Please design the body of the earth-fault transformer that surrounds the feeder cable near the cabinet's floor. It protects a wound ring core from damp and knocks, and holds it on a steel bracket.

Datum is the upright axis of the ring, at its mid-height. The winding is 130 mm inside, 174 mm outside and 36 mm high. A window 120 mm across must stay free: the cable is 76 mm thick, but its breakout and the earth lead of its screens pass too. The cable is clamped elsewhere and puts no load on the ring.

The bracket's upright face stands 101 mm in front of the axis. It has four holes for M6 bolts, 40 mm either side of the middle, 13 mm below and 47 mm above mid-height.

Two M6 secondary terminals, 20 mm apart and level, face outward 112 mm from the axis. Seen from the bracket's side they point to the right, turned 30 degrees toward it.

Condensation occurs. We build 400 a year.

The winding must be sealed against condensation and carried by four bolts, so I cast it in epoxy under vacuum, together with brass inserts for the threads. The mould parts across the cable's axis, at mid-height. The foot reaches 58 mm deep into the upper half, and with straight walls along that axis the casting would jam. These walls therefore have 1 degree of draft from mid-height to each end, with the window 120 mm at its narrowest. This takes 1 mm off the foot's thickness at its top, and leaves 5 mm of resin behind the upper inserts and 4.7 mm over the winding in the window. Only the foot's front and the terminals' face stay square: loose plates that hold the inserts form them, and come off outward first.

The ring is 46 mm high, and at mid-height 120 mm inside and 186 mm outside. This covers the winding with 5 mm of resin above and below, and at mid-height with 5 mm in the window and 6 mm outside; at the winding's ends the draft takes 0.3 mm off these two. The window's edges are rounded 5 mm, so they do not cut the cable or the earth lead as these are drawn through.

The upper bolts lie 24 mm above the ring's top, so a foot, 100 mm wide and 82 mm high, rises past it to reach them. It is 20 mm thick at mid-height: the inserts are 14 mm long, and 6 mm of resin, less the draft, closes their ends.

A block of 42 x 24 mm grows from the rim to bring both terminals out to 112 mm. Their leads are cast in as well.

The part in build123d (millimetres):

```python
"""Ring body. Earth-fault transformer; the cable passes along z, and the foot faces -y."""

from build123d import *

INSERTS = {6: (9, 14), 8: (14, 20), 10: (18, 24)}  # thread: outside, length
LEAD_D = 2
LEAD_L = 14
RING_OUT = 101
RING_BODY, RING_DROP = (120, 186, 46), 17  # the window takes the cable's breakout and its screens' earth lead; under the middle of its foot
RING_SCREWS = [(x, y) for x in (-40, 40) for y in (-30, 30)]
RING_CORE, RING_WRAP, RING_TAP_X, RING_TAPS = (138, 166, 28), 4, 112, [(-10, 0), (10, 0)]
RING_TAP_TURN = -30  # its terminals lie behind the bracket's edge
LEAN = 0.0175  # 1 degree of draft on the walls along z; the mould parts at mid-height
ADD, CUT = Mode.ADD, Mode.SUBTRACT
ORIGIN = [(0, 0)]
SKETCH_PLANES = {"x": (Plane.YZ, Vector(1, 0, 0)), "y": (Plane.XZ, Vector(0, 1, 0)), "z": (Plane.XY, Vector(0, 0, 1))}


def both(size):
    return (-size / 2, size / 2)


def extent(span):
    return span[1] - span[0]


def shifted(spots, by):
    return [(u + by[0], v + by[1]) for u, v in spots]


def outline(*corners):
    """A sketch through (u, v) corners; a third number rounds that corner."""
    with BuildSketch() as sketch:
        Polygon(*[corner[:2] for corner in corners], align=None)
        for radius in sorted({corner[2] for corner in corners if corner[2:] and corner[2]}):
            spots = [Vector(corner[:2]) for corner in corners if corner[2:] == (radius,)]
            fillet([v for v in sketch.vertices() if any((Vector(v) - spot).length < 1e-4 for spot in spots)], radius)
    return sketch.sketch


def parted(us, vs, radii=(0, 0)):
    """Corners of an oblong whose two sides lean inward from the mould's parting, v = 0, to both ends; each side has its corner radius."""
    (left, right), (low, high), (r, s) = us, vs, radii
    under, over = -low * LEAN, high * LEAN
    return [(left + under, low, r), (right - under, low, s), (right, 0), (right - over, high, s), (left + over, high, r), (left, 0)]


def prism(sketch, axis, span, mode=ADD):
    """Extrudes a sketch along an axis; its (u, v) are (y, z), (x, z) or (x, y)."""
    plane, way = SKETCH_PLANES[axis]
    extrude((Pos(way * min(span)) * plane.location * sketch).faces(), abs(extent(span)), dir=way, mode=mode)


def rounds(d, axis, span, spots=ORIGIN, mode=ADD):
    middle = sum(span) / 2
    with Locations(*[{"x": (middle, u, v), "y": (u, middle, v), "z": (u, v, middle)}[axis] for u, v in spots]):
        Cylinder(d / 2, abs(extent(span)), rotation={"x": (0, 90, 0), "y": (90, 0, 0), "z": (0, 0, 0)}[axis], mode=mode)


def holes(d, axis, span, spots=ORIGIN):
    rounds(d, axis, span, spots, CUT)


def turned(*profile, mode=ADD):
    """Revolves (radius, z) corners about z."""
    revolve((Plane.XZ.location * outline(*profile)).faces(), Axis.Z, mode=mode)


def insert_seats(d, axis, face, inward, spots=ORIGIN, cement=0):
    outside, length = INSERTS[d]
    holes(outside + 2 * cement, axis, (face, face + inward * (length + cement)), spots)


def toroid(core, wrap=0, z=0, mode=ADD):
    """A ring core (bore, outside, height) that stands on z, or the room of the winding round it."""
    inner, outer, low, high = core[0] / 2 - wrap, core[1] / 2 + wrap, z - wrap, z + core[2] + wrap
    turned((inner, low, wrap), (outer, low, wrap), (outer, high, wrap), (inner, high, wrap), mode=mode)


def tap_seats(face, spots, lead):
    """Room in the resin for secondary terminals on a face toward +x, and for their leads."""
    insert_seats(6, "x", face, -1, spots)
    holes(LEAD_D, "x", (face - INSERTS[6][1] - lead - 3, face), spots)


bore, rim, h = (size / 2 for size in RING_BODY)
with BuildPart() as ring:
    turned(*parted((bore, rim), (-h, h), (5, 8)))
    prism(outline(*parted(both(42), both(24), (4, 4))), "x", (rim - 5, RING_TAP_X))
    toroid(RING_CORE, RING_WRAP, -RING_CORE[2] / 2, CUT)
    tap_seats(RING_TAP_X, RING_TAPS, LEAD_L)
with BuildPart() as part:
    prism(outline(*parted(both(100), [RING_DROP + z for z in both(82)], (6, 6))), "y", (-RING_OUT, 0))
    prism(outline(*parted((-RING_OUT - 20, 20 - RING_OUT), both(150))), "x", both(150), Mode.INTERSECT)  # the foot's back leans, its front stays square
    add(ring.part, rotation=(0, 0, RING_TAP_TURN))
    toroid(RING_CORE, RING_WRAP, -RING_CORE[2] / 2, CUT)
    insert_seats(6, "y", -RING_OUT, 1, shifted(RING_SCREWS, (0, RING_DROP)))

result = part.part
```
